Design the top half of a folding drone's fuselage; 60,000 a year, dry outdoor use. Datum: centreline, ground z = 0, nose toward −y. The lower half meets it at z = 39 ahead of y = −8, sloping to z = 19 behind y = 20.

Hollow arm journals, 9 mm outside, 4 mm bore and 13.4 mm long, end at z = 47.2 at (±36.3, −51.5) and z = 27.2 at (±38.5, 50.9). Hold their tops. Each carries 0.31 N m. The arms, 15 × 9 mm with undersides at z = 37 and 17, open to 34° ahead and 35° behind abeam. They fold 120° rearward and 115° forward; stop them at both ends. From about 28 mm off their pivots, the front arms are 17.5 mm wide and reach up to z = 46.4.

Inside, a warm circuit board tops out at z = 43.2. A battery 38 mm wide, top z = 36.5 with 2 mm chamfers, leaves at y = 90 and must not enter upside down. An 11 × 3.6 mm button sits at y = 53. A nose plate 30.4 mm wide stands at y = −92.

This is a large thin cover that also has to hold four hinges. At this volume it is moulded in ABS, with 1.4 mm walls and 2° of draft.

Each journal's top enters a 9.06 mm socket, 1.2 mm deep. A tapered post, 3.94 mm at its root, runs down through the journal's bore and takes a screw from below. The screw thus clamps the two halves together at the hinge, where the bending acts. Eight more screw pillars stand in the shoulders around the hinges.

The ends of the arm slots are the stops, so they need no extra parts. A rebate along the seam takes a lip of the lower half and aligns the two.

Seven louvres on each side, 4.4 × 1.3 mm, let the board's heat out. The tail opening repeats the battery's two chamfers, which blocks an inverted pack. The button's window has 0.3 mm of clearance all round and a lead-in underneath, so the shell finds the button as it is lowered.

The part in CadQuery (millimetres):

```python
"""Upper shell."""

import math
import cadquery as cq

ROTOR_X, ROTOR_Y = 120, 108
FRONT_ARM_L, FRONT_SWEEP, FRONT_FOLD = 101, 34, 120  # pivot to rotor; degrees ahead of abeam
REAR_ARM_L, REAR_SWEEP, REAR_FOLD = 99.5, 35, 115  # pivot to rotor; degrees behind abeam
FRONT_ARM_Z, REAR_ARM_Z = 37, 17  # undersides of the arm roots
FRONT_PIVOT = (ROTOR_X - FRONT_ARM_L * math.cos(math.radians(FRONT_SWEEP)), FRONT_ARM_L * math.sin(math.radians(FRONT_SWEEP)) - ROTOR_Y)
REAR_PIVOT = (ROTOR_X - REAR_ARM_L * math.cos(math.radians(REAR_SWEEP)), ROTOR_Y - REAR_ARM_L * math.sin(math.radians(REAR_SWEEP)))
WALL, DRAFT, RIB, RIB_DRAFT, SHUT_DRAFT = 1.4, 2, 1.2, 0.7, 3
SCREW_L = 6
PILOT_D = 1.3
BOSS_D = 4.2
SEAM = [(-8, FRONT_ARM_Z + 2), (20, REAR_ARM_Z + 2)]  # y and z where the seam between the shells steps down
TAIL_Y = 90
BELLY_Z = 11
FLOOR_Z = BELLY_Z + WALL
HULL = [(-96, 17.8, 27, 15.1, 13.8), (-80.5, 22.2, 21, 16.6, 12.2), (-58, 22.4, 18, 18, BELLY_Z), (-34, 24, 16, 21, BELLY_Z),
        (-8, 26.6, 15, 22.5, BELLY_Z), (20, 26.8, 15, 23, BELLY_Z), (64, 26.5, 15, 23, BELLY_Z), (92, 23.4, 15, 21, BELLY_Z)]
DECK_Z, DECK_EDGE_Z, DECK_SIDE_Z, DECK_BEVEL = 53.4, 50.4, 45.5, 4
TAIL_PEAK_Y, TAIL_SWEEP, TAIL_SLOPE = 86.5, 47, 33  # the two facets that end the deck
HOOD = [(-103, 42.6, 41.2, 21, 37), (-95, 44.9, 43.6, 21.5, 40), (-84, 48, 46.9, 22, 43.8), (-72, 50.8, 49.8, 22.2, 47.4),
        (-56, 53.3, 52.3, 23.6, 48.9), (-40, 54.6, 53.6, 25.2, 49), (-26, 55, 54, 26.7, 49), (-8, 55, 54, 28.4, 49)]
HOOD_HALF = 16
FRONT_SHOULDER = [(22.2, -80.5, 5), (40, -65.5, 13), (47.6, -23, 3), (28, -12)]
HOOD_PLAN = [(0, -100.3), (18, -95.3), *FRONT_SHOULDER, (HOOD_HALF, -24.5), (0, -32)]
REAR_SHOULDER = [(20, 19.5), (48.6, 33, 3), (42, 66.5, 4), (20, 73)]
FRONT_BEVEL, SIDE_BEVEL = 4.5, 1.4  # in plan, on the shoulders' leading and outer edges
FRONT_TOP_Z, REAR_TOP_Z = 49, 28.6
SCOOP_AT, SCOOP_R, SCOOP_L = (30.5, -2, 54), 12.5, 26
VENT_FIRST, VENT_STEP, VENT_COUNT, VENT_SIZE = (14.2, 14), (0.4, -5), 7, (4.4, 1.3)
PANEL, PANEL_RISE = [(10.4, 48, 1), (14.2, 94)], 0.5
PANEL_SLOT, PANEL_SLOT_W = [(7.3, 59), (8.8, 74)], 1.2
BUTTON_Y = 53
BUTTON_SIZE = (11, 3.6)
SHOULDER_SCREWS = ([(27, -65.5), (26.5, -28)], [(27.8, 30), (31, 64)])
LIP_H, LIP_STEP, LIP_PLAY, LIP_DRAFT = 1.2, 0.7, 0.08, 6  # the rebate that aligns the shells along their seam
SILL_X = 25.6  # wall between a shoulder and the inside
CAM_D = 9
CAM_BORE = 4
CAM_L = 13.4
CAM_SINK = 3.2
CAM_FIT = 0.06
LEAD_IN = 0.35
HINGE_BOSS_D, ARM_PLAY, STOP_DRAFT = 12, 0.08, 2.2
ARM_W = 15
ARM_H = 9
ARM_DRAFT = 1.5
SLEEVE_W = 17.5
SLEEVE_TOP = 9.4
PLATE_Y = -92
PLATE_HALF = 15.7
PACK_HALF = 19
PACK_Z = (FLOOR_Z + 0.1, 36.5)
PACK_PLAY = 0.3
PACK_KEY = 2
TUNNEL_ROOF_Z = PACK_Z[1] + PACK_PLAY


def lean(height, degrees=DRAFT):
    return height * math.tan(math.radians(degrees))


def both_sides(*places):
    return [(side * x, y) for x, y in places for side in (1, -1)]


def whole(half):
    """A symmetric outline from its +x half, anticlockwise."""
    return [*half, *[(-p[0], *p[1:]) for p in reversed(half) if p[0]]]


def outline(corners, z=0, inset=0):
    """A wire through anticlockwise corners (x, y, radius), with its sides moved in by inset: one size, or one for each side."""
    count = len(corners)
    insets = inset if isinstance(inset, list) else [inset] * count
    points = [cq.Vector(c[0], c[1], z) for c in corners]
    ways = [(points[(k + 1) % count] - points[k]).normalized() for k in range(count)]
    turns = []
    for k, corner in enumerate(corners):
        a, b = ways[k - 1], ways[k]
        sine = a.cross(b).z
        tip = points[k] + (b * insets[k - 1] - a * insets[k]) * (1 / sine)
        if len(corner) < 3:
            turns.append([tip])
            continue
        radius = max(corner[2] - math.copysign(1, sine) * min(insets[k - 1], insets[k]), 0.3)
        half = math.acos(a.dot(b)) / 2
        run = radius * math.tan(half)
        turns.append([tip - a * run, tip + (b - a).normalized() * (radius * (1 / math.cos(half) - 1)), tip + b * run])
    edges = []
    for turn, following in zip(turns, turns[1:] + turns[:1]):
        if len(turn) == 3:
            edges.append(cq.Edge.makeThreePointArc(*turn))
        edges.append(cq.Edge.makeLine(turn[-1], following[0]))
    return cq.Wire.assembleEdges(edges)


def loft(sections, ruled=True):
    return cq.Workplane(obj=cq.Solid.makeLoft(sections, ruled))


def prism(corners, z0, z1, draft=RIB_DRAFT):
    """A drafted prism: corners hold at z0, and it narrows toward z1."""
    return loft([outline(corners, z0), outline(corners, z1, lean(abs(z1 - z0), draft))])


def block(xs, ys, z0, z1, draft=RIB_DRAFT, radius=None):
    """A drafted block or rib between two x and two y, which hold at z0."""
    (x0, x1), (y0, y1) = sorted(xs), sorted(ys)
    return prism([(x, y, radius) if radius else (x, y) for x, y in ((x0, y0), (x1, y0), (x1, y1), (x0, y1))], z0, z1, draft)


def boss(d, z0, z1, places, draft=RIB_DRAFT):
    """Drafted round bosses: d holds at z0, and they narrow toward z1."""
    height = abs(z1 - z0)
    cone = cq.Solid.makeCone(d / 2, d / 2 - lean(height, draft), height, cq.Vector(0, 0, z0), cq.Vector(0, 0, z1 - z0))
    return cq.Workplane("XY").pushPoints(places).eachpoint(lambda loc: cone.moved(loc), True)


def bore(d, z0, z1, places):
    return cq.Workplane("XY", origin=(0, 0, z0)).pushPoints(places).circle(d / 2).extrude(z1 - z0)


def span(middle, size):
    return middle - size / 2, middle + size / 2


def beyond(origin, normal, inset=0):
    """All that lies outside a plane which is moved in by inset."""
    return cq.Workplane(cq.Plane(origin, None, normal)).workplane(offset=-inset).rect(300, 300).extrude(100)


def crowned(y, half, crown):
    """A cross section from its +x half, bottom to top, closed by an arc through the crown."""
    points = [cq.Vector(x, y, z) for x, z in half]
    left = [cq.Vector(-x, y, z) for x, z in half]
    chain = [*reversed(left), *points]
    edges = [cq.Edge.makeLine(a, b) for a, b in zip(chain, chain[1:])]
    edges.append(cq.Edge.makeThreePointArc(points[-1], cq.Vector(0, y, crown), left[-1]))
    return cq.Wire.assembleEdges(edges)


def seam_z(y):
    (y0, z0), (y1, z1) = SEAM
    return z0 + (z1 - z0) * min(max((y - y0) / (y1 - y0), 0), 1)


def below_seam():
    corners = [(-200, -100), (200, -100), (200, SEAM[1][1]), SEAM[1], SEAM[0], (-200, SEAM[0][1])]
    return cq.Workplane("YZ").polyline(corners).close().extrude(150, both=True)


def hip(inset=0):
    """The upper half of the two rear shoulders."""
    plan, seam = whole(REAR_SHOULDER), SEAM[1][1]
    knee = REAR_ARM_Z + ARM_H + 0.9
    return loft([outline(plan, seam - 3 - inset, inset - lean(3 + inset)), outline(plan, knee - inset * 0.5, inset + lean(knee - seam)),
                 outline(plan, REAR_TOP_Z - inset, SIDE_BEVEL + inset * 0.6)])


def roof(inset=0):
    """All that lies under the crowned hood, its two side facets and the tops of the front shoulders."""
    drop = inset * 1.05
    return loft([crowned(y, [(60, 25), (60, foot_z - drop), (foot_x - inset * 0.25, foot_z - drop), (HOOD_HALF - inset * 0.25, crease_z - drop)], crown_z - drop)
                 for y, crown_z, crease_z, foot_x, foot_z in HOOD], ruled=False)


def hood(inset=0):
    """Nose, hood and the upper half of the front shoulders."""
    plan, seam = whole(HOOD_PLAN), SEAM[0][1]
    half = [0.3, 1.5, FRONT_BEVEL, SIDE_BEVEL, SIDE_BEVEL, 0.5, 0.5]
    bevels = half + half[::-1]
    knee, top = FRONT_ARM_Z + ARM_H + 0.3, FRONT_TOP_Z + 0.6
    body = loft([outline(plan, seam - 3 - inset, inset - lean(3 + inset)), outline(plan, knee - inset * 0.5, inset + lean(knee - seam)),
                 outline(plan, top - inset * 0.5, [bevel + inset * 1.1 + 0.2 for bevel in bevels]), outline(plan, 58, [bevel + inset * 1.1 + 0.8 for bevel in bevels])])
    return body.intersect(roof(inset))


def tail_facets(inset=0):
    """What the two facets take off the tail."""
    sweep, slope = math.radians(TAIL_SWEEP), math.radians(TAIL_SLOPE)
    return [beyond((0, TAIL_PEAK_Y, DECK_Z), (side * math.sin(sweep) * math.sin(slope), math.cos(sweep) * math.sin(slope), math.cos(slope)), inset) for side in (1, -1)]


def deck(inset=0):
    """The back of the fuselage, with a scoop in each edge and a faceted tail."""
    sections = []
    for y, half, *_ in HULL[3:]:
        side = half - lean(DECK_SIDE_Z - seam_z(y))
        sections.append(crowned(y - inset * (y == HULL[3][0]) * 4, [(half + lean(seam_z(y) - 14) - inset, 14 - inset), (side - inset, DECK_SIDE_Z - inset * 0.35),
                                                                    (side - DECK_BEVEL - inset * 0.4, DECK_EDGE_Z - inset)], DECK_Z - inset))
    body = loft(sections)
    for waste in (*tail_facets(inset), beyond((0, TAIL_Y - inset, seam_z(TAIL_Y)), (0, 1, lean(1)))):
        body = body.cut(waste)
    for x, y in both_sides(SCOOP_AT[:2]):
        scoop = (
            cq.Workplane("YZ", origin=(x, y, SCOOP_AT[2]))
            .ellipseArc(SCOOP_L + inset, SCOOP_R + inset, 0, 180, startAtCurrent=False)
            .close()
            .revolve(360, (0, 0, 0), (1, 0, 0))
        )
        body = body.cut(scoop)
    return body


def upper_form(inset=0):
    return hood(inset).union(deck(inset)).union(hip(inset))


HINGES = [(FRONT_PIVOT, FRONT_ARM_Z, -FRONT_SWEEP, FRONT_FOLD), (REAR_PIVOT, REAR_ARM_Z, REAR_SWEEP, -REAR_FOLD)]  # on the +x side: pivot, height, heading, swing


def polar(origin, degrees, along, aside=0):
    a = math.radians(degrees)
    return origin[0] + along * math.cos(a) - aside * math.sin(a), origin[1] + along * math.sin(a) + aside * math.cos(a)


def arm_slots():
    """What the four arms sweep in the upper shell; the ends of each slot are the arm's stops."""
    slots = cq.Workplane("XY")
    for pivot, z, heading, swing in HINGES:
        front, way = z == FRONT_ARM_Z, math.copysign(1, swing)
        end = SLEEVE_TOP + 0.2 if front else ARM_H + 0.3
        taper = lean(ARM_H, ARM_DRAFT) + lean(end - ARM_H, STOP_DRAFT)
        opened, folded = ARM_W / 2 - taper - 0.01, (SLEEVE_W if front else ARM_W) / 2 - taper
        plan = [polar(pivot, heading, 0, -way * opened), polar(pivot, heading, 26, -way * opened), polar(pivot, heading + swing / 2, 40),
                polar(pivot, heading + swing, 44, way * folded), polar(pivot, heading + swing, 0, way * folded)][::int(way)]
        slots = slots.union(prism(plan, z + end, z, -STOP_DRAFT))
    return slots.mirror("YZ", union=True)


def between(a, b, share):
    return a[0] + (b[0] - a[0]) * share, a[1] + (b[1] - a[1]) * share


def seam_lips(play=0):
    """The lower shell's lip, or with play the upper shell's rebate: along the nose, both pairs of shoulders, the waist and the tail."""
    flank = [(half, y) for y, half, *_ in HULL]
    runs = [(flank[0], flank[1], 0.38, 0.84), (*FRONT_SHOULDER[:2], 0.12, 0.62), (flank[4], flank[5], 0.1, 0.9), (*REAR_SHOULDER[2:], 0.18, 0.62), (flank[6], flank[7], 0.32, 0.78)]
    lips = cq.Workplane("XY")
    for a, b, *shares in runs:
        start, end = (cq.Vector(*between(a, b, share)) for share in shares)
        along = (end - start).normalized()
        inward, step, top = cq.Vector(-along.y, along.x), LIP_STEP + LIP_PLAY / 2 - play, LIP_H + 2 * play
        profile = [(step - lean(0.3, LIP_DRAFT), -0.3), (WALL + 0.3, -0.3), (WALL + 0.3, top), (step + lean(top, LIP_DRAFT), top)]
        sections = []
        for point, way in ((start, -1), (end, 1)):
            corners = []
            for inset, rise in profile:
                corner = point + inward * inset + along * (way * (3 * play - lean(rise, LIP_DRAFT)))
                corners.append(cq.Vector(corner.x, corner.y, seam_z(corner.y) + rise))
            sections.append(cq.Wire.makePolygon(corners, close=True))
        lips = lips.union(loft(sections))
    return lips.mirror("YZ", union=True)


def battery_mouth():
    """The upper part of the opening in the tail."""
    mouth = block((-PACK_HALF - 0.1, PACK_HALF + 0.1), (TAIL_Y - 4, TAIL_Y + 3), TUNNEL_ROOF_Z, SEAM[1][1] - 2, -2.5)
    # two chamfers along the top: upside down, the battery won't go in
    for side in (1, -1):
        mouth = mouth.cut(beyond((side * (PACK_HALF - PACK_KEY), 0, PACK_Z[1]), (side, 0, 1), -PACK_PLAY))
    return mouth


def nose_window():
    """The opening for the nose plate, under the hood's visor."""
    window = block((-PLATE_HALF, PLATE_HALF), (-106, PLATE_Y - 1), SEAM[0][1] - 1, 50, SHUT_DRAFT)
    return window.intersect(roof(WALL + 0.3))


def sills(z0, z1, front):
    """The walls between the shoulders and the inside; the wires pass beside them."""
    right, left = (block((side * (SILL_X - 0.5), side * (SILL_X + RIB - 0.4)), (-32.5, -10) if front else (20, 35.5), z0, z1) for side in (1, -1))
    return right.union(left)


def make_upper_shell():
    room = upper_form(WALL)
    slots = arm_slots()
    for (pivot, z, *_), screws in zip(HINGES, SHOULDER_SCREWS):
        hinge_bosses = boss(HINGE_BOSS_D, z + 14, z + ARM_H + ARM_PLAY, both_sides(pivot))
        room = room.cut(hinge_bosses).cut(boss(BOSS_D + 0.3, z + 16, z - 1, both_sides(*screws)))
        slots = slots.cut(hinge_bosses)
    for front, z in ((True, FRONT_ARM_Z), (False, REAR_ARM_Z)):
        room = room.cut(sills(z + (14 if front else 11), z - 3, front))

    panel = prism(whole(PANEL), DECK_Z - 1.2, DECK_Z + 1, 10).intersect(deck().translate((0, 0, PANEL_RISE)))
    for waste in tail_facets():
        panel = panel.cut(waste)

    shell = upper_form().union(panel).cut(room).cut(below_seam())
    for opening in (slots, battery_mouth(), nose_window(), seam_lips(LIP_PLAY)):
        shell = shell.cut(opening)

    for (pivot, z, *_), screws in zip(HINGES, SHOULDER_SCREWS):
        # a socket for the arm's journal (the CAM_ sizes), and a post that comes down through it to take the hinge's screw
        top, foot = z - CAM_SINK + CAM_L + 0.1, z - CAM_SINK
        shell = (
            shell.cut(bore(CAM_D + CAM_FIT, top, top - 2, both_sides(pivot)))
            .union(boss(CAM_BORE - CAM_FIT, top, foot + LEAD_IN, both_sides(pivot), 0.6))
            .union(boss(CAM_BORE - CAM_FIT - 2 * lean(top - foot - LEAD_IN, 0.6), foot + LEAD_IN, foot, both_sides(pivot), 30))
            .cut(bore(PILOT_D, foot, foot + SCREW_L, both_sides(pivot)))
            .cut(bore(PILOT_D, z + 2, z + 2 + SCREW_L + 1.5, both_sides(*screws)))
        )

    # louvres, the panel's two slots and the power button's window
    above = cq.Workplane("XY", origin=(0, 0, DECK_Z + 2))
    vents = both_sides(*[(VENT_FIRST[0] + k * VENT_STEP[0], VENT_FIRST[1] + k * VENT_STEP[1]) for k in range(VENT_COUNT)])
    shell = shell.cut(above.pushPoints(vents).rect(*VENT_SIZE).extrude(-7).edges("|Z").fillet(0.4))
    (x0, y0), (x1, y1) = PANEL_SLOT
    for side in (1, -1):
        slot = (
            cq.Workplane("XY", origin=(side * (x0 + x1) / 2, (y0 + y1) / 2, DECK_Z + 2))
            .slot2D(math.hypot(x1 - x0, y1 - y0) + PANEL_SLOT_W, PANEL_SLOT_W, math.degrees(math.atan2(y1 - y0, side * (x1 - x0))))
            .extrude(-7)
        )
        shell = shell.cut(slot)
    button = (
        cq.Workplane("XY", origin=(0, BUTTON_Y, DECK_Z + 2))
        .rect(BUTTON_SIZE[0] + 0.6, BUTTON_SIZE[1] + 0.6)
        .extrude(-7)
        .edges("|Z")
        .fillet(1.3)
    )
    shell = shell.cut(button)
    return shell.cut(block(span(0, BUTTON_SIZE[0] + 1.8), span(BUTTON_Y, BUTTON_SIZE[1] + 1.8), DECK_Z - WALL - 0.6, DECK_Z - WALL + 0.4, 35, 1.9))  # its lead-in


result = make_upper_shell()
```
